On a hand-swung jib crane, the arm hangs from an upright spindle that turns in two tapered roller bearings. We need the ring between the upper bearing's cone and the nut above it. A lip seal runs on this ring.

Heights are measured upward from the cone's back, which is flat from 88 to 107.5 mm across.

- Spindle: ground to 84.98 mm up to 7.5, then relieved; threaded M80 × 2 from 16 to 41.5, where a circlip sits.
- Nut: 22 mm high. It needs some thread left below it to take up preload.
- Seal: 110 × 130 × 12, already in its housing when the ring goes down through it. Its lip touches at 12 to 14 and needs a lead-in that starts 5.5 mm under size.

The nut presses with about 13 kN: 9 of bearing thrust, 3.1 of load and 0.7 of arm. The ring turns at about 4 rpm, in dry, dusty workshops, for 20 years. We build 150 a year.

The ring has two jobs: to pass the nut's force to the cone, and to give the seal a smooth track. I turn it from C45 heavy tube and grind the outside to 110 mm for the lip. As turned, the steel has only about 200 HB, and over the years dust under the lip would wear a groove in it. Seal makers ask for 45 HRC, and for 55 where dirt reaches the lip. So the outside is induction hardened to at least 55 HRC, 1 to 2 mm deep, before it is ground. The heat can move the bore, which has only 0.12 mm of play on the spindle, so I finish the bore and the ends after hardening, and grind the outside last.

It is 18 mm high. The nut then starts 2 mm above the first thread, so it can still be drawn down, and ends at 40, which is 1.5 short of the circlip.

The bore is 85.1 mm, which slides over the spindle's 84.98 and keeps the track centred. Both its ends are chamfered by 1 mm.

The lower end enters the seal first. It starts at 104.5 mm across and reaches 110 at a height of 5.5, so the lip is spread gradually and then rests on the full diameter at 12 to 14.

Strength decides nothing. On the cone the ring bears from 88 to 104.5 mm across, about 2,490 mm², and 13,000 / 2,490 = 5 MPa.

The model, in OpenSCAD:

```openscad
// Elbow sleeve. C45, its outside induction hardened to at least 55 HRC, then ground.

$fn = 192;

LEAD_IN = 1;
neck = 110;  // DIN 3760 lip seal 110 x 130 x 12
neck_lead = 2.75;  // a side, ISO 6194's lead-in for the seal's lip
seat = 85;
sleeve_h = 18;
LIP_SLOPE = 2;  // a lip's lead-in is so many times as long as it is high
SLEEVE_PLAY = 0.1;

// Stands on a cone's back; an outer seal runs on it. Its bore opens to mouth at the far end.
module seal_ring(height, mouth, mouth_l) {
    bore = (seat + SLEEVE_PLAY) / 2;
    track = neck / 2;
    rotate_extrude()
        polygon([
            [bore, LEAD_IN],
            [bore + LEAD_IN, 0],
            [track - neck_lead, 0],
            [track, LIP_SLOPE * neck_lead],
            [track, height - LEAD_IN],
            [track - LEAD_IN, height],
            [mouth / 2, height],
            [bore, height - mouth_l]
        ]);
}

// from the second cone to the nut
seal_ring(sleeve_h, seat + SLEEVE_PLAY + 2 * LEAD_IN, LEAD_IN);
```
